A small front wheel runs on a stub axle that is fixed at one end to the side of a caster leg. Design the stub axle. Distances count from the inner side of the first bearing toward the wheel.

- Two ball bearings, 12 × 28 × 8 mm, stand at 0 to 8 and 11 to 19 mm. They are pressed into the hub, and the stub axle must slide through them and hold them endways.
- The leg's flat face lies at -2 mm. An M6 screw comes through it from the far side.
- The tyre's middle is at 20.5 mm, where up to 660 N act upward with kerb shocks. Scrubbing adds 154 N sideways at the ground, 59 mm below the axis.
- A cap closes the hub from 24 mm on.
- Road water reaches the leg side.
- Make 400 a year; each robot has two.

The load acts beyond both bearings, so the root decides the size: 660 × 20.5 + 154 × 59 = 22.6 N m at the collar. There the 12 mm pin is hollowed by its M6 thread and keeps 159 mm³, so the stress is 142 MPa, against about 205 MPa yield for 303 stainless. That steel also stands the water.

A collar 17 mm across and 2 mm thick sets the first bearing off the leg and spreads the clamping. With an assumed 8 kN in the screw it stays closed up to about 8,000 × 8.5 / 4 = 17 N m; at the full load its edge may lift, which is to be tested.

The thread is 14 mm deep, so it ends before the circlip groove at 19 mm, which stays solid. The journal is turned 0.01 mm under 12 to slide through the bearings. The groove, 11.5 mm across and 1.1 mm wide, takes a standard ring, and the pin ends at 21.6 mm, clear of the cap.

The part in FreeCAD (millimetres):

```python
"""Caster pin. The stub axle of the wheel."""

import FreeCAD as App
import Part
from FreeCAD import Vector

COLLAR_W = 2
PIN_D = 12
PIN_BEARING_W = 8
PIN_SPACING = 3
PIN_COLLAR, PIN_GROOVE, PIN_THREAD = 17, 11.5, 14  # circlip DIN 471 12 x 1
PIN_STACK = 2 * PIN_BEARING_W + PIN_SPACING
CLIP_SLOT = 1.1
PITCH = {3: 0.5, 4: 0.7, 5: 0.8, 6: 1, 8: 1.25}
LEAD_IN = 0.5
SLIDE = 0.01  # of each bearing only one ring is pressed; the other slides, on g6 or in H7


def tap(shape, d, depth, base):
    """A blind thread and the run-out of its core drill."""
    thread = Part.makeCylinder(d / 2, depth, base)
    core = Part.makeCylinder((d - PITCH[d]) / 2, depth + 2 * PITCH[d], base)
    return shape.cut(thread).cut(core)


def section(*points):
    """Half the section of a round piece, as (radius, z)."""
    corners = [Vector(x, 0, z) for x, z in points]
    return Part.Face(Part.makePolygon(corners + corners[:1]))


r, g, end = (PIN_D - SLIDE) / 2, PIN_GROOVE / 2, PIN_STACK + 2.6
profile = section(
    (0, -COLLAR_W),
    (PIN_COLLAR / 2, -COLLAR_W),
    (PIN_COLLAR / 2, 0),
    (r, 0),
    (r, PIN_STACK),
    (g, PIN_STACK),
    (g, PIN_STACK + CLIP_SLOT),
    (r, PIN_STACK + CLIP_SLOT),
    (r, end - LEAD_IN),
    (r - LEAD_IN, end),
    (0, end),
)
pin = profile.revolve(Vector(0, 0, 0), Vector(0, 0, 1), 360)
pin = tap(pin, 6, PIN_THREAD, Vector(0, 0, -COLLAR_W))

result = pin
Part.show(result)
```
